A smooth 4 mm inductive sensor with 1.5 mm range is pushed up from below into the arm of a gripper, and this part must stop it at the right height, let it be clamped, and keep coolant from passing between the sensor's hole and the jaw's channel. It enters from the channel's floor, where the housing has a 5.5 mm H7 bore 8.1 mm deep over a 4.2 mm hole; the jaw and its steel target slide 0.3 mm above that floor, and an M4 screw comes in from the side, 5.0 mm below it. The yearly need is 1,800, for -10 to +90 °C.

The sensor has to see through whatever closes the hole, so the part is a plastic cup, open downward. It is turned from acetal rod.

It is 5.56 mm outside, a light press in the 5.5 mm bore, which seals it and holds it in place. A 15° lead starts it straight. At 8 mm long it lies 0.1 mm below the channel's floor, clear of the jaw.

The closed end is 0.5 mm thick and is the sensor's stop. With the 0.1 mm above it and the 0.3 mm under the jaw, the target passes at 0.9 mm, inside the 1.5 mm range.

The bore is 4.2 mm, which leaves a wall of 0.68 mm. The clamp screw bends this wall onto the sensor, so its point never marks the sensor's body and the cup need not be pierced.

The model, in build123d:

```python
"""Sensor holder. A closed cup that seals the jaw's channel: the sensor's stop, whose wall the clamp screw presses on the sensor.

The origin is the middle of the open lower end, and z runs up to the closed end; the channel's floor lies at z = 8.1.
"""

import math
from build123d import *

SENSOR_D = 4.2
HOLDER_D = 5.5
HOLDER_PRESS = 0.06
HOLDER_L = 8
HOLDER_FLOOR = 0.5
HOLDER_LEAD = 0.7
LOW = (Align.CENTER, Align.CENTER, Align.MIN)


def tan(angle):
    return math.tan(math.radians(angle))


seat = (HOLDER_D + HOLDER_PRESS) / 2
with BuildPart() as holder:
    with BuildSketch(Plane.XZ):
        Polygon((0, 0), (seat - HOLDER_LEAD * tan(15), 0), (seat, HOLDER_LEAD), (seat, HOLDER_L), (0, HOLDER_L), align=None)
    revolve(axis=Axis.Z)
    Cylinder(SENSOR_D / 2, HOLDER_L - HOLDER_FLOOR, align=LOW, mode=Mode.SUBTRACT)

result = holder.part
```
